- Holds the camera guard's base above a quadcopter's flight controller, one at each corner.
- Datum: the board's top face, z up, on the corner's axis.
- Below: a metal spigot, 3.7 mm across and chamfered 0.1 mm at its tip, ends at z = 1.8 and must carry the load. Round it lies a silicone ring, 6 mm outside, to be held at 0.8 mm thickness.
- Through the middle: an M2.5 screw from above, pulling 700 N into the spigot.
- Above: the flat base. A plug on the board reaches z = 6.3, and a grommet hangs 1.5 mm below the base straight over it. The wires between them need 3 mm.
- A knock on the guard adds about 71 N of pull or push.
- Used outdoors. Quantity: 2,000 a year.

Plug, wires and grommet need 6.3 + 3 + 1.5 = 10.8 mm between board and base. The ring takes 0.8, so the column is 10 mm long.

It is a plain sleeve, turned from 5 mm aluminium bar that is already at its finished diameter, so its diameter needs no cut. The screw's thread is in the spigot, and the column has only a 2.7 mm clearance bore.

A seat in the foot, 3.8 mm across and 1 mm deep, drops over the spigot and centres the column. Its floor lands on the spigot's end just as the foot brings the ring to 0.8 mm, so the screw cannot crush the ring further. The contact is a narrow annulus of about 3.9 mm²: with the knock, (700 + 71) / 3.9 = 198 MPa, below the alloy's 276 MPa yield. The wall round the seat is 0.6 mm.

Small countersinks at both mouths guide the spigot and the screw.

CAD program (build123d, mm):

```python
"""Column. A plain sleeve round the base screw; the seat in its foot centres it on the spigot.
Here z = 0 is the column's foot, 0.8 mm above the board's top face."""

from build123d import *

BASE_CLEAR = 2.7
STANDOFF_D, COLUMN_L = 5, 10
SEAT_D = 3.8
SEAT_DEPTH = 1
EDGE_BREAK, FINE_BREAK = 0.2, 0.1
UP = (Align.CENTER, Align.CENTER, Align.MIN)

with BuildPart() as column:
    Cylinder(STANDOFF_D / 2, COLUMN_L, align=UP)
    chamfer(column.edges().filter_by(GeomType.CIRCLE), FINE_BREAK)
    with Locations((0, 0, COLUMN_L)):
        CounterSinkHole(BASE_CLEAR / 2, BASE_CLEAR / 2 + EDGE_BREAK, counter_sink_angle=90)
    with Locations(Plane.YX):
        CounterSinkHole(SEAT_D / 2, SEAT_D / 2 + EDGE_BREAK, SEAT_DEPTH, 90)

result = column.part
```
